In a vacuum gauge head, an alumina high-voltage insulator has to be held on the axis of a 304L stainless neck, and the ring-shaped gap between them closed for good by one earthed part; we need 2,000 a year. Taking the neck's top face as zero, the neck ends in a lip 10 mm outside and 9 mm inside, its 9 mm bore runs down 8.95 mm before it widens, and the insulator's upward-facing shoulder, 7 mm across, must sit at -8 mm, with a metallised shank of 5.95 mm rising from it and live metal at 3.3 kV starting 4.7 mm below it. A socket with a 10.4 mm bore later slides over the lip and leaves 4.5 mm of height above zero, while the joints must hold 1e-9 mbar and 6 bar absolute with a safety factor of 2, leak under 5e-9 mbar l/s of helium, trap no gas and work from 0 to 80 °C.

The part must join ceramic to stainless steel without cracking the ceramic. I braze it to the insulator and weld it to the neck, since glue or rubber would spoil the vacuum.

Kovar expands nearly as alumina does. Stainless steel grows about 10e-6 per kelvin more, so at 800 °C a 6 mm bore would open by 6 × 10e-6 × 780 = 0.05 mm and double the braze gap.

It is turned from bar. The foot has a 6 mm bore, 4 mm long, which leaves 0.05 mm for braze on the diameter, and it rests on the insulator's shoulder. Above it, 3 mm of sleeve with a 0.5 mm wall gives way to the weld's strain. Pressure hardly loads that wall: round the sleeve, 0.5 MPa × 4.1 mm / 0.5 mm = 4.1 MPa.

An 8.94 mm pilot centres the part in the neck. The 10 mm rim is 0.5 mm thick, like the lip is wide, so both melt alike. Below the pilot, the 8.2 mm outside leaves a 0.4 mm gap, open downwards, so no gas is trapped.

The part in CadQuery (millimetres):

```python
"""Weld collar. Its foot is brazed on the insulator and its rim welded on the neck's lip. The thin sleeve between them keeps
the weld's strain off the ceramic, and hangs free in the neck, so that no gas is trapped.
Heights count up from the foot, which sits 8 mm below the neck's top face."""

import cadquery as cq

SLIP = 0.06
PASSAGE_D = 9
SEAM_D = 10
LAND_BORE = 6
COLLAR_D, COLLAR_WALL, COLLAR_H, COLLAR_LAND, PILOT_H = 8.2, 0.5, 8, 4, 0.5  # its height ends under the rim
COLLAR_OUTLINE = [(COLLAR_D / 2, 0), (COLLAR_D / 2, COLLAR_H - 2 * PILOT_H), ((PASSAGE_D - SLIP) / 2, COLLAR_H - PILOT_H),
                  ((PASSAGE_D - SLIP) / 2, COLLAR_H), (SEAM_D / 2, COLLAR_H), (SEAM_D / 2, COLLAR_H + COLLAR_WALL)]

top = COLLAR_H + COLLAR_WALL
collar = (
    cq.Workplane("XZ")
    .polyline([(0, 0), *COLLAR_OUTLINE, (0, top)])
    .close()
    .revolve(360, (0, 0, 0), (0, 1, 0))
    .faces(">Z")
    .workplane()
    .cboreHole(LAND_BORE, COLLAR_D - 2 * COLLAR_WALL, top - COLLAR_LAND)
)

result = collar
```
